- Forms the visible outer edge of a round outdoor table top, and the edge people lift it by.
- Datum: the table's axis and the rim's flat upper face.
- Inside it lies a flat panel 747 mm across, its face 1.5 mm below the datum. Rain needs an open gap of 1.5 mm all round.
- Eight steel lugs, 45° apart, meet its inner wall. Each is 20 mm wide and lies 24.7 to 27.7 mm below the datum.
- Frame parts inside reach 30.7 mm down and should be hidden from the side.
- Load: up to 196 N downward, at worst midway between two lugs.
- The top must pass into a carton 900 mm square, with packing.
- Rain, sun and frost. Any hollow must drain and let out air during hot work and coating.
- 10,000 a year.

The panel and its rain gap fix the opening at 750 mm. A rectangular mild steel tube, 25 mm wide, gives a flat edge to hold and brings the outside to 800 mm, with 50 mm left for packing on each side. At 32 mm high it covers the 30.7 mm of frame.

Strength does not govern. Over the 304 mm arc between lugs, 196 N gives at most 196 x 304 / 4 = 15 N m, or about 13 MPa. The 1.2 mm wall is there to take the lug welds.

The tube is ring rolled to one radius, cropped and butt welded, then ground, phosphated, primed and powder coated. Four 4 mm holes in the lower wall vent the tube during welding and coating, and drain it afterwards.

CAD program (CadQuery, mm):

```python
"""Rim, with its underside at z = 0; the datum, its upper face, is at z = 32."""

import cadquery as cq

TOP_D = 800
RIM_W, RIM_H = 25, 32
RIM_WALL = 1.2
TUBE_CORNER = 0.3  # inside; stock tube has round corners
SPOKES = 8
VENT_D, VENTS = 4, 4  # vents and drains in the lower wall


def tube_section(width, height, wall):
    bore = (
        cq.Sketch()
        .rect(width - 2 * wall, height - 2 * wall)
        .vertices()
        .fillet(TUBE_CORNER)
        .reset()
    )
    return (
        cq.Sketch()
        .rect(width, height)
        .vertices()
        .fillet(TUBE_CORNER + wall)
        .reset()
        .face(bore, mode="s")
    )


def vent_places(outside_d, width):
    return cq.Workplane("XY").polarArray((outside_d - width) / 2, 90 / SPOKES, 360, VENTS)


outside_d = TOP_D
width = RIM_W
height = RIM_H
wall = RIM_WALL

# It is rolled over-length, cropped to its girth, clamped round in the jig and butt welded; it is drawn endless
section = tube_section(width, height, wall).moved(
    cq.Location(cq.Vector((outside_d - width) / 2, height / 2, 0))
)
hoop = cq.Workplane("XZ").placeSketch(section).revolve(360, (0, 0, 0), (0, 1, 0))
vents = vent_places(outside_d, width).circle(VENT_D / 2).extrude(height / 2)

result = hoop.cut(vents)
```
